This part hangs the left side of a child's exoskeleton in its wheeled frame, and lets it slide in rearward and lock without tools. Measured outward from the middle plane, backward from the frame's posts and up from the exoskeleton's deck, three M6 screws come up through the deck at 104 mm out and -16, 16 and 47 mm back; the frame's coupling has its face at 111 mm out, with a slot for two M6 shoulder studs at -4 and 36 mm back, 13 mm up, and a sprung 6 mm pin at 40 mm back, 32 mm up, that stands 5 mm proud and must be pushed back on the way in. A housing wall stands at 85 mm out, with two screw ears 4 mm high that reach to 94.5 mm out, at -19 to -9 and 50 to 60 mm back; the load is 260 N with a forward moment of 40 N m, and 30 are made a year.

The studs take the moment as a couple: 40/0.040 + 130 gives about 1,130 N on the worse one. They therefore screw into a solid wall, 13.7 mm thick, with 10.6 mm of thread. The part is milled from 6061-T6 and anodised.

Its outer face stops 0.3 mm short of the coupling. The rear edge is cut back 5.5 mm at 30°, deeper than the pin stands out, so the pin meets the slope and is pushed in. At the end of the slide it drops into a hole of 6.4 mm, 5.5 mm deep.

The lower edge is tapped 14 mm deep for the three deck screws. A foot 10 mm high reaches inward to 86 mm, which widens the stand on the deck to nearly 25 mm and clears the housing by 1 mm. A 6 mm pocket in the inner face saves mass and leaves 2.2 mm behind the pin's hole.

CAD program (build123d, mm):

```python
"""Left coupling plate."""

import math
from functools import cache
from build123d import *

ARM_Z = 650
COUPLING_X, COUPLING_HALF, COUPLING_Y, COUPLING_TOP, LATCH = 129, 18, (-24, 62), 33, (40, 12)
COUPLING_GAP = 0.3
PLATE_X = (97, COUPLING_X - COUPLING_HALF - COUPLING_GAP)
RAMP_DEEP, RAMP_ANGLE = 5.5, 30  # the plates' rear edges centre them between the couplings, and lift the latch pins
RAMP_LONG = RAMP_DEEP / math.tan(math.radians(RAMP_ANGLE))
STUD_Z = -7
COUPLING_SCREWS, COUPLING_STUDS = [(104, y) for y in (-16, 16, 47)], [(-4, STUD_Z), (36, STUD_Z)]
LATCH_HOLE = (6.4, 5.5)
ABDUCTION_Z = 564
DECK_Z = ABDUCTION_Z + 58
DECK_T = 8
DECK_TOP = DECK_Z + DECK_T
HOUSING_HALF = 85
WEST = (-1, 0, 0)
UP = (0, 0, 1)
ALONG_X = Plane.YZ  # sketch in y, z
PITCH = {2.5: 0.45, 3: 0.5, 4: 0.7, 5: 0.8, 6: 1.0, 8: 1.25, 10: 1.5, 18: 1.0}


def outline(*corners):
    """A closed sketch through corners (x, y), or (x, y, radius) where they are rounded."""
    spots, runs = [Vector(c[0], c[1]) for c in corners], []
    for k, corner in enumerate(corners):
        here = spots[k]
        if len(corner) < 3:
            runs.append([here])
            continue
        back, on = (spots[k - 1] - here).normalized(), (spots[(k + 1) % len(spots)] - here).normalized()
        half = math.acos(back.dot(on)) / 2
        leg = corner[2] / math.tan(half)
        runs.append([here + back * leg, here + (back + on).normalized() * (corner[2] / math.sin(half) - corner[2]), here + on * leg])
    return closed(runs)


def closed(runs):
    edges = []
    for run, after in zip(runs, runs[1:] + runs[:1]):
        if len(run) == 3:
            edges.append(Edge.make_three_point_arc(*run))
        if (after[0] - run[-1]).length > 1e-6:
            edges.append(Edge.make_line(run[-1], after[0]))
    return Face(Wire(edges))


def rect(x0, x1, y0, y1, r=0):
    return outline(*[(x, y, r) if r else (x, y) for x, y in ((x0, y0), (x1, y0), (x1, y1), (x0, y1))])


def pad(sketch, start, end, plane=Plane.XY, mode=Mode.ADD):
    """Extrudes a sketch between two places on the axis that stands square to its plane."""
    way = Vector(*map(abs, plane.z_dir))
    extrude(Pos(way * start) * (plane * sketch), end - start, dir=way, mode=mode)


def pocket(sketch, start, end, plane=Plane.XY):
    pad(sketch, start, end, plane, Mode.SUBTRACT)


def spun(profile):
    return Solid.revolve(Face(Wire.make_polygon([(d / 2, 0, z) for d, z in profile])), 360, Axis.Z)


def sink(spots, way, profile):
    tool = spun([(0, 0), *profile] + ([(0, profile[-1][1])] if profile[-1][0] else []))
    add([Plane(spot, z_dir=way).location * tool for spot in spots], mode=Mode.SUBTRACT)


def seat(spots, way, d, depth, lead=0.4):
    """A bored or reamed hole with its lead-in."""
    sink(spots, way, [(d + 2 * lead, 0), (d, lead), (d, depth)])


def tapped(spots, way, size, depth):
    """A blind thread, and its core hole two pitches deeper."""
    core, floor = size - PITCH[size], depth + 2 * PITCH[size]
    sink(spots, way, [(size, 0), (size, depth), (core, depth), (core, floor), (0, floor + core / 2 / math.tan(math.radians(70)))])


def at_x(x, spots):
    return [(x, y, z) for y, z in spots]


def at_z(z, spots=((0, 0),)):
    return [(x, y, z) for x, y in spots]


@cache
def make_left_coupling_plate():
    """Stands on the deck's edge. x is outward and y backward, from the brief's datums; z = 0 lies 20 mm above the deck."""
    front, rear = COUPLING_Y
    floor = DECK_TOP - ARM_Z
    with BuildPart() as plate:
        pad(outline((front, floor), (rear, floor), (rear, COUPLING_TOP, 8), (4, COUPLING_TOP, 8), (front, 12, 8)), *PLATE_X, ALONG_X)
        pad(outline((-7, floor), (48, floor), (48, floor + 10, 3), (-7, floor + 10, 3)), HOUSING_HALF + 1, PLATE_X[0], ALONG_X)
        pocket(outline((PLATE_X[1], rear - RAMP_LONG), (PLATE_X[1], rear), (PLATE_X[1] - RAMP_DEEP, rear)), floor, COUPLING_TOP)
        pocket(rect(2, 55, 1, 28, 8.5), PLATE_X[0], PLATE_X[0] + 6, ALONG_X)
        seat(at_x(PLATE_X[1], [LATCH]), WEST, *LATCH_HOLE)
        tapped(at_x(PLATE_X[1], COUPLING_STUDS), WEST, 6, 10.6)
        tapped(at_z(floor, COUPLING_SCREWS), UP, 6, 14)
    return plate.part


result = make_left_coupling_plate()
```
